This hand lever charges a switch's spring with up to 121 N m, and the hand should give no more than 300 N. It turns with a 30 mm shaft, through a 50 mm hub that is welded to the lever and pinned to the shaft, from 65° above straight ahead (closed) to 65° below (open). Around the shaft's axis, counting angles from straight ahead upward, stand fixed parts: a 9.7 mm locking pin at radius 105 mm and 0°; 9 mm padlock holes at radius 98 mm and ±17°; a 14.8 mm stop pin at radius 62 mm and 165°. At 135° an 18 mm wide pawl drops to radius 109 mm, or is lifted to about 131 mm. It must be able to drop over the last 55° of opening, and then block closing. The lever passes an 11.5 mm slot. At rest, with a 3 mm grip on, it may reach 224 mm ahead of the axis. Yearly need: 300.

Every locking function lies in one plane round the shaft, so one laser-cut plate can hold them all. I use 9.53 mm mild steel, zinc-plated, which leaves 1 mm on each side in the slot.

The lever is 32 mm wide and 490 mm long. A hand at 450 mm pulls 121 / 0.45 = 270 N. At rest the gripped end reaches 219 mm ahead, 5 mm inside the limit. Where the lever meets its 20 mm root fillets it carries 84 N m, or 52 MPa.

Its root is a disc of 121 mm radius. Pin holes at ±65° and padlock holes at ±82° come into line at the two ends of the stroke. A 130° slot round the stop pin ends the travel. A notch 12 mm deep runs along about 66° of the rim: 55° for the travel, and 11 mm more at each end for half the pawl's width and 2 mm of play. The pawl can lie anywhere in it, and its end wall stops the handle from closing.

CAD program (CadQuery, mm):

```python
"""Handle, drawn in mid-stroke, with X straight ahead and Y up. Its disc has an index hole and a padlock hole for each position, a slot for the stop pin, and a long notch for the interlock pawl."""

from math import cos, radians, sin
import cadquery as cq

THICK = 9.53
WELD_GAP = 0.2
STOP_PIN = 15
SHAFT_D = 30
SLOT_PLAY = 0.4
HANDLE_L = 490
HANDLE_SWING = 130
HANDLE_ANGLE = HANDLE_SWING / 2
HANDLE_W = 32
STOP_PIN_R, STOP_PIN_ANGLE = 62, 165  # the fixed pin on which the handle ends its stroke
INDEX_R = 105
INDEX_HOLE = 10
PADLOCK_R, PADLOCK_ANGLE, PADLOCK_HOLE = 98, 17, 9  # beyond each end of the index pin's track, and inside it
INDEX_TIP = INDEX_R + 15
HANDLE_DISC_R, NOTCH_W, NOTCH_DEEP = INDEX_R + HANDLE_W / 2, 22, 12
NOTCH_SWING = 55  # the notch lies under the pawl over all of the travel in which the handle of the open switch is idle
PAWL_ANGLE = 135
LEVER_FILLET = 20


def polar(r, angle):
    return r * cos(radians(angle)), r * sin(radians(angle))


def sector(r0, r1, start, end, depth=20):
    mid = (start + end) / 2
    return (
        cq.Workplane("XY")
        .moveTo(*polar(r0, start))
        .threePointArc(polar(r0, mid), polar(r0, end))
        .lineTo(*polar(r1, end))
        .threePointArc(polar(r1, mid), polar(r1, start))
        .close()
        .extrude(depth, both=True)
    )


def arc_track(r, width, start, end, depth=20):
    """A slot with round ends along an arc."""
    mid = (start + end) / 2
    r0, r1 = r - width / 2, r + width / 2

    def tip(angle, side):
        x, y = polar(r, angle)
        dx, dy = polar(width / 2, angle + side * 90)
        return x + dx, y + dy

    return (
        cq.Workplane("XY")
        .moveTo(*polar(r0, start))
        .threePointArc(polar(r0, mid), polar(r0, end))
        .threePointArc(tip(end, 1), polar(r1, end))
        .threePointArc(polar(r1, mid), polar(r1, start))
        .threePointArc(tip(start, -1), polar(r0, start))
        .close()
        .extrude(depth, both=True)
    )


notch_ends = (PAWL_ANGLE + HANDLE_ANGLE - NOTCH_SWING, PAWL_ANGLE + HANDLE_ANGLE)

lever = (
    cq.Workplane("XY")
    .center((HANDLE_L - HANDLE_W / 2) / 2, 0)
    .slot2D(HANDLE_L + HANDLE_W / 2, HANDLE_W)
    .extrude(THICK)
)
part = (
    cq.Workplane("XY")
    .circle(HANDLE_DISC_R)
    .extrude(THICK)
    .union(lever)
    .edges("|Z")
    .filter(lambda e: INDEX_R < e.Center().x < INDEX_TIP)
    .fillet(LEVER_FILLET)
)
part = (
    part.pushPoints([(0, 0)])
    .circle((SHAFT_D + WELD_GAP) / 2)
    .cutBlind(THICK)
    .pushPoints([polar(INDEX_R, side * HANDLE_ANGLE) for side in (-1, 1)])
    .circle((INDEX_HOLE + 0.5) / 2)
    .cutBlind(THICK)
    .pushPoints([polar(PADLOCK_R, side * (HANDLE_ANGLE + PADLOCK_ANGLE)) for side in (-1, 1)])
    .circle((PADLOCK_HOLE + 1) / 2)
    .cutBlind(THICK)
    .cut(arc_track(STOP_PIN_R, STOP_PIN + SLOT_PLAY, STOP_PIN_ANGLE - HANDLE_ANGLE, STOP_PIN_ANGLE + HANDLE_ANGLE))
    .cut(sector(HANDLE_DISC_R - NOTCH_DEEP, HANDLE_DISC_R + NOTCH_DEEP, *notch_ends))
)

notch_end = (
    cq.Workplane("XY")
    .box(2 * NOTCH_DEEP, NOTCH_W, 40)
    .edges("|Z")
    .fillet(1)
    .translate((HANDLE_DISC_R, 0, 0))
)
for angle in notch_ends:
    part = part.cut(notch_end.rotate((0, 0, 0), (0, 0, 1), angle))

result = part
```
